Design the upright plate that carries the vertical axis of a pick and place unit. Points are (x,z) from housing front and machine bed; depth runs outward from the inner face. On that face:
- motor 110x345.6, centre (142,208), six M5 at 57.6 pitch from z44.8; it pulls its magnets with 3.5 kN;
- rails 15x344, centres (47,200), (237,200), six M4 each at 60 pitch;
- cross ties: M5 x30/52/232/254 and 5 mm dowels x41/243 at z380; M6 x107/129 and dowel x118 at z25;
- 20 mm spring along x278, touching the face; M6 post at z378;
- brackets: M4 (18,175.5), (18,215.5), (26,48), (310,170); M3 x304/312 z263/327;
- protective earth, on a serrated washer: M4 (281,28).

Base top z18: M6 x55/160/225/295, 6 mm dowels x80/265, depth 8. Rear plates x317: M4 z30/93/125/245/360, depth 5.5. Outside, at depth 16: 5.1 thick covers beyond (30,18)-(59,346)-(323,368), M4 (20.5,61), (20.5,133), x222/264.5/309.5 z377. The front cover is solid up to x12.5; the rear one rests on the plate's top edge at z387. 150 a year.

Motor and rails must stay parallel and at a fixed depth to each other. Their three seats, each 1 mm deep, are therefore milled into the inner face in one set-up. The plate is 6061, 16 mm thick, which also draws off the motor's heat.

The rail seats are 351 mm long, 3.5 mm more than the rail at each end, so that the cutter's corner radius stays clear of it.

Beyond the given line the outside steps back 5.2 mm, and the 5.1 mm covers lie flush there. Only 10.8 mm of plate remains. The rail threads are kept short for that reason: 1 mm of seat, 7.5 mm of thread and 1.4 mm of core hole leave 0.9 mm. The drill's point is 1 mm long, so it just breaks through at the front rail's upper three holes; the cover hides this, and the burr is taken off. The motor's M5 screws come from outside, with their heads sunk 5.5 mm.

A pocket 26 mm wide and 6 mm deep frees the spring, which would otherwise rub. The two base dowels are pressed 10 mm into the lower edge.

The part in FreeCAD (millimetres):

```python
"""Far wall. Carries the Z stator and both Z rails."""

import FreeCAD as App
import Part
from FreeCAD import Vector

REAR = Vector(1, 0, 0)
NEAR = Vector(0, -1, 0)
FAR = Vector(0, 1, 0)
DOWN = Vector(0, 0, -1)


def pair(middle, half):
    return middle - half, middle + half


def row(middle, pitch, count):
    return [middle + (k - (count - 1) / 2) * pitch for k in range(count)]


def grid(us, vs):
    return [(u, v) for u in us for v in vs]


def at_y(y, points):
    return [Vector(x, y, z) for x, z in points]


def at_z(z, points):
    return [Vector(x, y, z) for x, y in points]


PITCH = {2: 0.4, 3: 0.5, 4: 0.7, 5: 0.8, 6: 1, 8: 1.25}
CLEAR = {2: 2.4, 3: 3.4, 4: 4.5, 5: 5.5, 6: 6.6, 8: 9}
COUNTERBORE = {3: 6.5, 4: 8, 5: 10, 6: 11, 8: 15}
LEAD_IN = 0.4
PRESS = -0.02
SLIP = 0.03
SEAT, SEAT_PLAY = 1, 0.1  # depth and play of the seats that locate the rails and the stator
Z_RANGE = (-150, 0)
Z_OVERTRAVEL = 0.5
BASE_T = 18
WIDTH = 140
HALF = WIDTH / 2
LENGTH = 323
SKIN_PLAY = 0.1
FLANGE_T = 5.1
FIELD = ((30, BASE_T), (59, 346), (LENGTH, 368))  # edge of the walls' bare field
SIDE_SCREW_X, TOP_SCREW_Z = 20.5, 377
HOOD_SCREWS = [(SIDE_SCREW_X, 133), (222, TOP_SCREW_Z)]
COVER_SCREWS = [(SIDE_SCREW_X, 61)]
CAP_SCREWS = grid(pair(287, 22.5), [TOP_SCREW_Z])
WALL_T, WALL_FRONT, WALL_TOP = 16, 13, 387
INNER = HALF - WALL_T
RECESS = FLANGE_T + SKIN_PLAY
WALL_SCREW_X = (55, 160, 225, 295)
WALL_SCREW_Y = 62
WALL_PINS = grid((80, 265), [WALL_SCREW_Y])
WALL_PIN_D = 6
PIN_DEPTH = 10
FAR_POCKET_X = (264, 290)
FAR_POCKET_Z = (43, 371)
POCKET_DEPTH, POCKET_R = 6, 9
FOOT_X = 118
FOOT_H = 14
FOOT_PITCH = 22
FOOT_PIN_D = 5
FOOT_Z = BASE_T + FOOT_H / 2
SPACER_SPAN = 202
SPACER_Z = 380
SPACER_PITCH = 22
Z_POLE = 14.4
Z_TOOTH_PITCH = Z_POLE * 4 / 3
Z_TEETH = 18
Z_STACK = 110
Z_MOTOR_Z = 208
Z_CORE_L = Z_TEETH * Z_TOOTH_PITCH
Z_CORE_SCREWS = grid(row(-Z_TOOTH_PITCH, 3 * Z_TOOTH_PITCH, 6), [0])  # along and across the core
Z_RAIL_L = 344
Z_RAIL_W = 15
Z_RAIL_Z = 200
Z_RAIL_SPAN = 190
Z_RAIL_HOLES = row(0, 60, 6)
SLIDE_X = 142
SLIDE_Z = 275
SLIDE_H = 182
Z_RAIL_X = pair(SLIDE_X, Z_RAIL_SPAN / 2)
SPACER_X = pair(SLIDE_X, SPACER_SPAN / 2)
M5_SINK = 5.5
BUFFER_STROKE = 6
POST_X, TOP_POST_Z = 278, 378
Z_READER_X = 18
Z_READER_L = 28
Z_TAPE_L = Z_RANGE[1] - Z_RANGE[0] + 2 * (Z_OVERTRAVEL + BUFFER_STROKE) + Z_READER_L  # a measuring tape on the moving slide; its middle sets the height of the read head's stand
Z_TAPE_Z = (SLIDE_H - Z_TAPE_L) / 2
Z_READER_Z = SLIDE_Z + Z_TAPE_Z + sum(Z_RANGE) / 2
STAND_PITCH = 40
ANGLE_T = 6
ANGLE_SCREWS = grid((13, 21), [0])
SIGNAL_CLIPS_AT = [(310, 170)]
READER_CLIPS_AT = [(26, 48)]
PANEL_X = 317
SOCKET_PLATE_SCREWS, PANEL_SCREWS = grid(pair(0, 59.5), (30, 93)), grid(pair(0, 59.5), (125, 245, 360))
EARTH_AT = (281, 28)
BOARD_X = 297
BOARD_Z = 295
BOARD_ANGLES = pair(0, 32)

FAR_ANGLES = [(BOARD_X - ANGLE_T, BOARD_Z + z) for z in BOARD_ANGLES]
FOOT_SCREWS = grid(pair(FOOT_X, FOOT_PITCH / 2), [FOOT_Z])
SPACER_PINS = grid(SPACER_X, [SPACER_Z])
SPACER_SCREWS = [(x, SPACER_Z) for middle in SPACER_X for x in pair(middle, SPACER_PITCH / 2)]
Z_MOTOR_SCREWS = [(SLIDE_X, Z_MOTOR_Z + along) for along, _ in Z_CORE_SCREWS]
Z_RAIL_SCREWS = grid(Z_RAIL_X, [Z_RAIL_Z + z for z in Z_RAIL_HOLES])
STAND_SCREWS = grid([Z_READER_X], pair(Z_READER_Z, STAND_PITCH / 2))


def angle_screws(angle):
    """Where an angle's screws enter the wall."""
    return [(angle[0] + x, angle[1] + z) for x, z in ANGLE_SCREWS]


def block(xs, ys, zs):
    size = [abs(ends[1] - ends[0]) for ends in (xs, ys, zs)]
    return Part.makeBox(*size, Vector(min(xs), min(ys), min(zs)))


def rounded(xs, ys, zs, radius):
    """A block with its edges along y rounded."""
    body = block(xs, ys, zs)
    return body.makeFillet(radius, [e for e in body.Edges if abs(e.Vertexes[0].Y - e.Vertexes[1].Y) > 1e-4])


def seat_for(x, z, length, width, depth, radius):
    """A locating seat with its lead-in, in the inner face."""
    half_w, half_l = (width + SEAT_PLAY) / 2, length / 2
    seat = rounded(pair(x, half_w), (0, depth), pair(z, half_l), radius)
    mouth = rounded(pair(x, half_w + LEAD_IN), pair(0, LEAD_IN), pair(z, half_l + LEAD_IN), radius + LEAD_IN)
    mouth = mouth.makeChamfer(LEAD_IN, [e for e in mouth.Edges if e.CenterOfMass.y > LEAD_IN - 1e-4])
    return [seat, mouth]


def drilled(points, way, d, depth):
    """Holes into the face that looks the given way."""
    return [Part.makeCylinder(d / 2, depth, point, way * -1) for point in points]


def sunk(points, way, d, mouth):
    return [Part.makeCone(mouth / 2, d / 2, (mouth - d) / 2, point, way * -1) for point in points]


def pointed(points, way, d, depth):
    """Blind holes that end in the drill's point."""
    tips = [Part.makeCone(d / 2, 0, 0.3 * d, point - way * depth, way * -1) for point in points]
    return drilled(points, way, d, depth) + tips


def tapped(points, way, size, depth):
    """Blind threads; the core hole goes two pitches deeper."""
    return drilled(points, way, size, depth) + drilled(points, way, size - PITCH[size], depth + 2 * PITCH[size])


def reamed(points, way, d, depth, blind=False):
    holes = drilled(points, way, d, depth) + sunk(points, way, d, d + 2 * LEAD_IN)
    if blind:
        holes += pointed(points, way, round(d) - 0.2, depth + 0.5)
    return holes


def counterbored(points, way, size, depth, sink):
    return drilled(points, way, CLEAR[size], depth) + drilled(points, way, COUNTERBORE[size], sink)


def cut_all(shape, tools):
    for tool in tools:
        shape = shape.cut(tool)
    return shape.removeSplitter()


def wall_blank(side):
    """What both walls share. y runs from the inner face; side is -1 for the near wall and 1 for the far one."""
    out, inward, outer, recess = Vector(0, side, 0), Vector(0, -side, 0), side * WALL_T, side * (WALL_T - RECESS)
    plate = block((WALL_FRONT, PANEL_X), (0, recess), (BASE_T, WALL_TOP))
    corners = at_y(recess, FIELD[::-1] + ((LENGTH, BASE_T),))
    field = Part.Face(Part.makePolygon(corners + corners[:1])).extrude(out * RECESS)
    wall = plate.fuse(field).removeSplitter()

    holes = drilled(at_y(recess, HOOD_SCREWS + COVER_SCREWS + CAP_SCREWS), out, 4, WALL_T)
    holes += counterbored(at_y(recess, SPACER_SCREWS), out, 5, WALL_T, M5_SINK)
    holes += counterbored(at_y(outer, FOOT_SCREWS), out, 6, WALL_T, 6.5)
    foot_pin = FOOT_PIN_D + SLIP
    holes += reamed(at_y(outer, [(FOOT_X, FOOT_Z)]), out, foot_pin, WALL_T)
    holes += sunk(at_y(0, [(FOOT_X, FOOT_Z)]), inward, foot_pin, foot_pin + 2 * LEAD_IN)
    edge = [side * (WALL_SCREW_Y - INNER)]
    holes += tapped(at_z(BASE_T, grid(WALL_SCREW_X, edge)), DOWN, 6, 16)
    holes += tapped([Vector(PANEL_X, y - side * INNER, z) for y, z in SOCKET_PLATE_SCREWS + PANEL_SCREWS if y * side > 0], REAR, 4, 9)
    holes += tapped(at_y(0, [EARTH_AT]), inward, 4, 10)
    return cut_all(wall, holes)


cuts = seat_for(SLIDE_X, Z_MOTOR_Z + Z_CORE_L / 2, 2 * (Z_CORE_L + 4), Z_STACK, SEAT, 3.5)
for x in Z_RAIL_X:
    cuts += seat_for(x, Z_RAIL_Z, Z_RAIL_L + 7, Z_RAIL_W, SEAT, 3.5)
cuts.append(rounded(FAR_POCKET_X, (0, POCKET_DEPTH), FAR_POCKET_Z, POCKET_R))
cuts += reamed(at_z(BASE_T, [(x, y - INNER) for x, y in WALL_PINS]), DOWN, WALL_PIN_D + PRESS, PIN_DEPTH, blind=True)
cuts += reamed(at_y(0, SPACER_PINS), NEAR, FOOT_PIN_D + SLIP, WALL_T)
cuts += counterbored(at_y(WALL_T, Z_MOTOR_SCREWS), FAR, 5, WALL_T, M5_SINK)
cuts += tapped(at_y(SEAT, Z_RAIL_SCREWS), NEAR, 4, 7.5)
cuts += tapped(at_y(0, SIGNAL_CLIPS_AT + READER_CLIPS_AT), NEAR, 4, 8)
cuts += tapped(at_y(0, [point for angle in FAR_ANGLES for point in angle_screws(angle)]), NEAR, 3, 7.5)
cuts += drilled(at_y(0, STAND_SCREWS), NEAR, 4, WALL_T)
cuts += drilled(at_y(0, [(POST_X, TOP_POST_Z)]), NEAR, 6, WALL_T)

result = cut_all(wall_blank(1), cuts)
Part.show(result)
```
